At the rear of a drone's body, this part closes the gap between two upright ribs and carries the hinge of the hatch lid.

Datum: the middle of the gap, and the plane of the arms for heights.
- Ribs: inner edges 190 mm from the craft's centre, 30° to each side, 5 mm thick. M3 threads at 44 mm (anticlockwise rib), 32 mm (clockwise rib) and -11 mm (both).
- Hinge: two cheeks, 5 mm thick, stand outside at 8.2 mm to each side, each tapped M3 at 56 and -10 mm. The hinge axis is 33 mm outward of their backs, at 47 mm.
- The lid's arm, 8 mm wide, is pushed out between the cheeks from inside and later swings there; together that takes from about -2 to 57 mm.
- Above: a flat plastic rim, underside at 66 mm, that swells.
- Loads: 260 N from rib to rib in flight, either way, and up to twice that in a hard landing; at the hinge, 35 N upward and a friction moment of 1 N m.

The firm builds 100 craft a year.

Two jobs meet here. The ribs need a straight tie, and the hinge brings a moment: 35 N x 33 mm + 1 N m = 2.2 N m. Screws 66 mm apart turn that into a pair of 33 N forces, square to the sheet. A shallow strip would twist, so the web reaches down to -16.5 mm and has four ears, two on each rib.

It is folded from 1 mm 5052. The top flange, 90 mm wide, stiffens the upper edge and stops 1 mm short of the rim, for an elastic bond. A second flange, 160 mm wide, does the same for the lower edge.

The slot for the lid's arm is 9.2 mm wide, from -3 to 58.5 mm, and nearly cuts the web in two. The windows beside it are therefore triangles: they leave a strip along the top from ear to ear, and a diagonal down to each lower ear.

The ears are drilled in a jig after folding, because they set the distance between the ribs.

The model, in CadQuery:

```python
"""Hinge bracket."""

import math
import cadquery as cq


def sin(a):
    return math.sin(math.radians(a))


def cos(a):
    return math.cos(math.radians(a))


def tan(a):
    return math.tan(math.radians(a))


M3_CLEAR = 3.4
WALL = 1.5
LAND_Z = 67.5
SKIN_BOND = 1  # elastic adhesive, gunned into this gap while shims set it, lets the plastic rim swell and shrink over the top flange
RIM_Z = LAND_Z - WALL - SKIN_BOND
RIB_SPINE = 190
SPINE_SCREWS = (44, 32, -11)
BRACKET_T = 1
EAR = 3.8
EAR_W = 11
EAR_TIP = 4.5
TIE_HALF = 87
TIE_FLANGE = (90, 9)
TIE_CORNER = RIB_SPINE * sin(30) - EAR * cos(30)
BRACKET_FLANGE, BRACKET_SLOT = (160, 13), (9.2, -3, 58.5)
BRACKET_WINDOWS = [[(13, 48), (13, -10), (73, -10)], [(19, 50), (79, 24), (79, -7)]]
BARREL = (8, 11)
CHEEK_T = 5
CHEEK_SCREWS = (56, -10)
CHEEK_X = BARREL[1] / 2 + 0.2 + CHEEK_T / 2


def folded(width, length, angle, thick, radius):
    """A bend and the flat leg beyond it, with a round tip. The bend starts on the x axis and runs on along y; a positive angle folds up."""
    height, way = (thick + radius, 1) if angle > 0 else (-radius, -1)
    straight = (
        cq.Workplane("XY")
        .box(width, length, thick, centered=(True, False, False))
        .edges("|Z and >Y")
        .fillet(2)
        .rotate((0, 0, height), (way, 0, height), abs(angle))
    )
    return (
        cq.Workplane("XZ")
        .rect(width, thick, centered=(True, False))
        .revolve(abs(angle), (0, height), (way, height))
        .union(straight)
    )


TIE_EARS = [(1, SPINE_SCREWS[0]), (-1, SPINE_SCREWS[1])]
BRACKET_EARS = [*TIE_EARS, (1, SPINE_SCREWS[2]), (-1, SPINE_SCREWS[2])]


def wall_sheet(thick, ears):
    """A web from rib to rib, with ears (side, height) for the spines and a flange under the rim. x runs along it, y up, z outward."""
    bend, top = TIE_CORNER - 2 * thick * tan(15), RIM_Z - 2 * thick
    low, high = min(z for _, z in ears) - EAR_W / 2, max(z for _, z in ears) + EAR_W / 2
    half = TIE_FLANGE[0] / 2
    sheet = (
        cq.Workplane("XY")
        .polyline([(-TIE_HALF, low), (TIE_HALF, low), (TIE_HALF, high), (half + 20, high), (half, top), (-half, top), (-half - 20, high), (-TIE_HALF, high)])
        .close()
        .extrude(thick)
    )
    reach = EAR - 2 * thick * tan(15) + EAR_TIP
    ear = folded(EAR_W, reach, -30, thick, thick).val()
    for side, z in ears:
        sheet = sheet.union(cq.Workplane("XY").center(side * bend / 2, z).rect(bend, EAR_W).extrude(thick))
        place = cq.Location((side * bend, z, 0), (0, 0, 1), -90 * side)
        sheet = sheet.union(cq.Workplane(obj=ear.moved(place)))
    return sheet.union(folded(*TIE_FLANGE, 90, thick, thick).translate((0, top, 0)))


def ear_holes(radius, thick, ears):
    """Their mouths on the side of the ribs' edges, which lie on that radius, and the way out of each."""
    return [((side * radius * sin(30), z, thick - EAR * sin(30)), (side * sin(30), 0, cos(30))) for side, z in ears]


def bracket_sheet():
    """A deep web with four ears and a second flange, to take the lid's moment into the ribs."""
    (width, low, high), foot = BRACKET_SLOT, SPINE_SCREWS[2] - EAR_W / 2
    slot = (
        cq.Workplane("XY")
        .center(0, (low + high) / 2)
        .rect(width, high - low)
        .extrude(BRACKET_T)
        .edges("|Z")
        .fillet(0.6)
    )
    sheet = wall_sheet(BRACKET_T, BRACKET_EARS).cut(slot)
    for corners in BRACKET_WINDOWS:
        window = cq.Workplane("XY").polyline(corners).close().extrude(BRACKET_T).edges("|Z").fillet(4)
        sheet = sheet.cut(window).cut(window.mirror("YZ"))
    screws = (
        cq.Workplane("XY")
        .pushPoints([(side * CHEEK_X, z) for side in (-1, 1) for z in CHEEK_SCREWS])
        .circle(M3_CLEAR / 2)
        .extrude(BRACKET_T)
    )
    flange = folded(*BRACKET_FLANGE, 90, BRACKET_T, BRACKET_T).rotate((0, 0, 0), (0, 0, 1), 180).translate((0, foot, 0))
    return sheet.cut(screws).union(flange)


bracket = bracket_sheet()
for at, way in ear_holes(RIB_SPINE, BRACKET_T, BRACKET_EARS):
    hole = cq.Workplane(cq.Plane(at, (0, 1, 0), way)).circle(M3_CLEAR / 2).extrude(-2 * BRACKET_T)
    bracket = bracket.cut(hole)

result = bracket
```
